Lower half of a hand-driven roller slide, 25.4 mm travel along x. Datum: centre of the underside.

- Two rails, 100 x 8.3 x 8 mm: backs at y = ±44, undersides at z = 8.5. Holes at x = ±12.5 and ±37.5, y = ±40.5 pass M3 or take M4 from below. One rail must shift inward for preload.
- The carriage's middle runs at z = 8.5 and its flanges at z = 17.
- A 4 mm stop pin stands at the centre, up to z = 13.
- Below: M6 threads at (±25, 0), reached from above; 4 mm dowels at (±40, 0), 5 mm proud.
- Two M4 spring anchors with heads 6 mm wide and 2 mm high enter from below at the drive's end: (45, ±16) or (-45, ±16).
- A drive bolts to the side at y = 50 by M3 screws: x = 18 and 25.5 at z = 4.5, x = 41.5 at z = 3.5; on some slides at the other end.
- 200 N down, 250 N sideways; saline drips.
- 200 a year.

The carriage leaves 8.5 mm beneath its middle, so the floor is 8 mm thick and clears it by 0.5 mm. The rails sit on seats at 8.5 mm between side walls that end at 16.5 mm, under the flanges.

One rail bears on its wall and is held by M3 threads. The other has 0.4 mm of room behind it. Four M4 set screws through that wall push it inward, and 4.8 mm holes let its M4 screws follow.

The M6 holes are counterbored 3.5 mm deep for low button heads, which keeps them under the carriage. The stop pin presses into a blind seat 5 mm deep. One dowel hole is round and the other is a 5.5 mm slot, so the second dowel only squares the slide.

Anchor holes and drive threads are mirrored to both ends, and one piece serves either hand.

It is milled from 6061-T6 bar, with seats and shoulders cut in one set-up so that the rails lie parallel, then black anodised.

The part in build123d (millimetres):

```python
"""Slide base."""

from build123d import *

GRID = 25
M3 = 3
M4 = 4
M6 = 6
CLEAR = {M3: 3.4, M4: 4.3, M6: 6.6}
CBORE = {M3: 6, M6: 11.1}
PRESS, SLIP = -0.03, 0.02  # on the diameter: seat of the stop pin, holes for the dowels below
SLIDE_W = 100
SLIDE_H = 25
FLOOR, TRACK_Y, TRACK_Z = 8, 35, SLIDE_H / 2
PRELOAD_ROOM = 0.4
MOUNTING_CBORE_DEEP = 3.5
DOWEL_D, DOWEL_L, DOWEL_AT, DOWEL_SLOT = 4, 10, 40, 5.5
ANCHOR_X = 45
ANCHOR_CBORE, ANCHOR_CBORE_DEEP = 6.5, 2.3
SPRING_Y = 16
SLIDE_TAP = 10
RAIL_H = 8
PAIR_W = 18
RAIL_HOLE_Y = 3.5
RAIL_PITCH = 25
ADJUST_CBORE = 8
ADJUST_CBORE_DEEP = 4.5
MOUNT_U = 35
MOUNT_T = 13
LUG_HOLES = (18, 25.5)
LUG_Z = 4.5
BOSS_SCREW_Z = 3.5
HALF = SLIDE_W / 2
RAIL_LOW, RAIL_TOP = TRACK_Z - RAIL_H / 2, TRACK_Z + RAIL_H / 2
OUTER_Y = TRACK_Y + PAIR_W / 2
SIGNS = (-1, 1)
ALONG = [(s * GRID, 0) for s in SIGNS]
RAIL_X = [(i - 1.5) * RAIL_PITCH for i in range(4)]
ADJUST_HOLES, FIXED_HOLES = ([(x, s * (OUTER_Y - RAIL_HOLE_Y)) for x in RAIL_X] for s in SIGNS)
ANCHOR_HOLES = [(a * ANCHOR_X, b * SPRING_Y) for a in SIGNS for b in SIGNS]
MOUNT_HOLES = [*((u, LUG_Z) for u in LUG_HOLES), (MOUNT_U + MOUNT_T / 2, BOSS_SCREW_Z)]
BASE_SIDE_HOLES = sorted((s * u, z) for s in SIGNS for u, z in MOUNT_HOLES)  # drives go on either hand
HIGH = (Align.CENTER, Align.CENTER, Align.MAX)


def on(z, points):
    return [Pos(x, y, z) for x, y in points]


def under(z, points):
    return [Pos(x, y, z) * Rot(180, 0, 0) for x, y in points]


def beside(y, points, way):
    """Places (x, z) on an upright face at y, which looks along way * Y."""
    return [Pos(x, y, z) * Rot(-90 * way, 0, 0) for x, z in points]


def bore(d, deep):
    """A hole that goes in from each of the current places."""
    Cylinder(d / 2, deep, align=HIGH, mode=Mode.SUBTRACT)


def make_follower_base():
    wall = -OUTER_Y - PRELOAD_ROOM
    with BuildPart() as base:
        with BuildSketch(Plane.YZ):
            Polygon((-HALF, 0), (HALF, 0), (HALF, RAIL_TOP), (OUTER_Y, RAIL_TOP), (OUTER_Y, RAIL_LOW), (TRACK_Y, RAIL_LOW), (TRACK_Y, FLOOR),
                    (-TRACK_Y, FLOOR), (-TRACK_Y, RAIL_LOW), (wall, RAIL_LOW), (wall, RAIL_TOP), (-HALF, RAIL_TOP), align=None)
        extrude(amount=HALF, both=True)
        with Locations(*under(0, ADJUST_HOLES)):
            CounterBoreHole(M4 / 2 + PRELOAD_ROOM, ADJUST_CBORE / 2, ADJUST_CBORE_DEEP)
        with Locations(*under(0, FIXED_HOLES)):
            bore(M3, RAIL_LOW)
        with Locations(*on(FLOOR, ALONG)):
            CounterBoreHole(CLEAR[M6] / 2, CBORE[M6] / 2, MOUNTING_CBORE_DEEP)
        for x, d, deep in ((0, DOWEL_D + PRESS, DOWEL_L / 2), (-DOWEL_AT, DOWEL_D + SLIP, FLOOR)):
            with Locations((x, 0, FLOOR)):
                bore(d, deep)
        with BuildSketch():  # the second dowel only squares the axes
            with Locations((DOWEL_AT, 0)):
                SlotOverall(DOWEL_SLOT, DOWEL_D + SLIP)
        extrude(amount=FLOOR, mode=Mode.SUBTRACT)
        with Locations(*beside(-HALF, [(x, TRACK_Z) for x in RAIL_X], -1)):
            bore(M4, HALF + wall)
        with Locations(*beside(HALF, [(0, LUG_Z)], 1)):  # for accessories
            bore(M4, SLIDE_TAP)
    return base.part


with BuildPart() as base:
    add(make_follower_base())
    with Locations(*under(0, ANCHOR_HOLES)):
        CounterBoreHole(M4 / 2, ANCHOR_CBORE / 2, ANCHOR_CBORE_DEEP)
    with Locations(*beside(HALF, BASE_SIDE_HOLES, 1)):
        bore(M3, SLIDE_TAP)

result = base.part
```
